Design the stiff core inside a prosthetic index finger; soft plastic will be moulded over it. Datum is the knuckle axis, in the plane of the finger, in mm, with the tip towards -x and the palm towards -y.

A 7 mm bush passes through the core at (0, 0), and its shoulder supports the core's underside. A tie rod with a 4 mm seat passes at (-13.9, -4.0); an M3 nut on the underside clamps the core there against a collar on top. The rod enters from above and has its own taper. The finished finger is 16.8 deep at the knee (-43, -0.4), 11.6 at the second bend (-66.5, -13.7) and 8.2 at the tip (-77.5, -28.2). The pad is a flat that faces the palm, 3.0 below that last point. The plastic needs about 2.6 of depth on back and palm, 1.9 at the tip, and must not peel off.

The pad takes 90 N: up to 6.2 N m at the tie rod, 1.9 at the second bend. The core's thickness adds to a stack that must stay within 0.03 a layer. 1,200 a year.

The load lies in the finger's own plane, so a flat core set on edge is the lightest stiff shape, and it needs no bending or tool. It is cut by laser from 7075-T6 sheet, faced to 3.2 mm for the stack, then drilled and reamed in a jig.

The outline follows the finger, one skin inside it: about 11.6 mm deep at the knee, 6.4 at the second bend and 4.4 at the rounded tip. At the pad a full round would be too much: it would reach 2.2 towards a flat that lies at 3.0, so only 0.8 of plastic would cover it, 1.1 short of the need. So the tip is cut flat on that side, 1.1 below its middle, which leaves 1.9 of plastic; the load hardly bends it there. The eye round the bush is 12.6 mm across, and a lobe surrounds the tie-rod hole.

At that hole the core is 14.4 mm deep, and 6.2 N m gives about 80 MPa; at the second bend 1.9 N m gives about 87. Both are far below the alloy's strength.

To hold the plastic, two 2 mm holes lie between knee and second bend, where bending is lower. Melt runs through them and ties both sides together. The 7 mm bore has a lead-in on the underside, where the bush enters. The 4 mm bore has none: it would open the hole to 4.6 mm under the nut, whose flat face may be no wider, so the nut could be left without a seat. The edge is only deburred, by 0.1 at most, which keeps a seat at least 0.2 wide all round; the rod comes from the other side and doesn't need a lead-in here.

The part in CadQuery (millimetres):

```python
"""Index core."""

import math
import cadquery as cq


def polar(radius, angle, centre=(0, 0)):
    return centre[0] + radius * math.cos(math.radians(angle)), centre[1] + radius * math.sin(math.radians(angle))


def heading(a, b):
    return math.degrees(math.atan2(b[1] - a[1], b[0] - a[0]))


LEAD_IN = 0.3
FINGER_CRANK = 14.5
TIE_ANGLE = 196
TIE_IN_FINGER = polar(FINGER_CRANK, TIE_ANGLE)
BUSH_D = 7
TIE_END_D = 4
CORE = 3.2
EYE = 6.3
SKIN = 2.6
TIP_SKIN = 1.9
PAD_DEPTH = 3
PAD_HEADING = 268
POCKET_D = 8
KEY_HOLE_D = 2

# Rows across the finger: back, palm side
knee = ((-44, 8), (-42, -8.7))
second = ((-70, -9), (-63, -18.3))
tip = ((-81, -26), (-74, -30.3))


def tangents(knots):
    """The arcs of an outline that runs anticlockwise round circles (x, y, radius; negative where it is hollow): start, middle and end of each."""
    normals = [heading(a, b) - math.degrees(math.acos(round((a[2] - b[2]) / math.dist(a[:2], b[:2]), 12))) for a, b in zip(knots, knots[1:] + knots[:1])]
    arcs = []
    for knot, before, after in zip(knots, normals[-1:] + normals, normals):
        sweep = (after - before) % 360 if knot[2] > 0 else -((before - after) % 360)
        arcs.append([polar(knot[2], before + sweep * part, knot) for part in (0, 0.5, 1)])
    return arcs


def contour(knots):
    arcs = tangents(knots)
    sketch = cq.Workplane("XY").moveTo(*arcs[0][0]).threePointArc(*arcs[0][1:])
    for start, middle, end in arcs[1:]:
        sketch = sketch.lineTo(*start).threePointArc(middle, end)
    return sketch.close()


def between(a, b, share=0.5):
    return a[0] + (b[0] - a[0]) * share, a[1] + (b[1] - a[1]) * share


def inset(row, side, radius):
    """A circle of that radius whose rim lies one skin inside the back (0) or the palm side (1) of a row; hollow for a negative radius."""
    return *polar(SKIN + radius, heading(row[side], row[1 - side]), row[side]), radius


def tip_knot(row):
    return *between(*row), math.dist(*row) / 2 - TIP_SKIN


def key_holes(first, second):
    """Two holes between two rows, well out from the root where a core bends most; the melt runs through them and ties the cover's two sides."""
    return [between(between(*first), between(*second), share) for share in (0.35, 0.7)]


finger_knots = [(0, 0, EYE), inset(knee, 0, 4), inset(second, 0, 3), tip_knot(tip), inset(second, 1, -4), inset(knee, 1, -4), (-22.5, -9.8, -4),
                (*TIE_IN_FINGER, POCKET_D / 2 + 0.4)]

# the tip's flat, one skin inside the pad
pad = (
    cq.Workplane("XY")
    .box(6, 12, CORE, centered=(True, True, False))
    .rotate((0, 0, 0), (0, 0, 1), PAD_HEADING)
    .translate((*polar(PAD_DEPTH - TIP_SKIN + 3, PAD_HEADING, between(*tip)), 0))
)

core = contour(finger_knots).extrude(CORE).cut(pad)
core = core.cut(cq.Workplane("XY").pushPoints(key_holes(knee, second)).circle(KEY_HOLE_D / 2).extrude(CORE))

# The tie rod's bore is reamed too, but has no lead-in: the nut under it needs the whole rim
core = core.cut(cq.Workplane("XY").pushPoints([TIE_IN_FINGER]).circle(TIE_END_D / 2).extrude(CORE))

# The bush is pressed in from the underside
result = core.faces("<Z").workplane(origin=(0, 0, 0)).cskHole(BUSH_D, BUSH_D + 2 * LEAD_IN, 90)
```
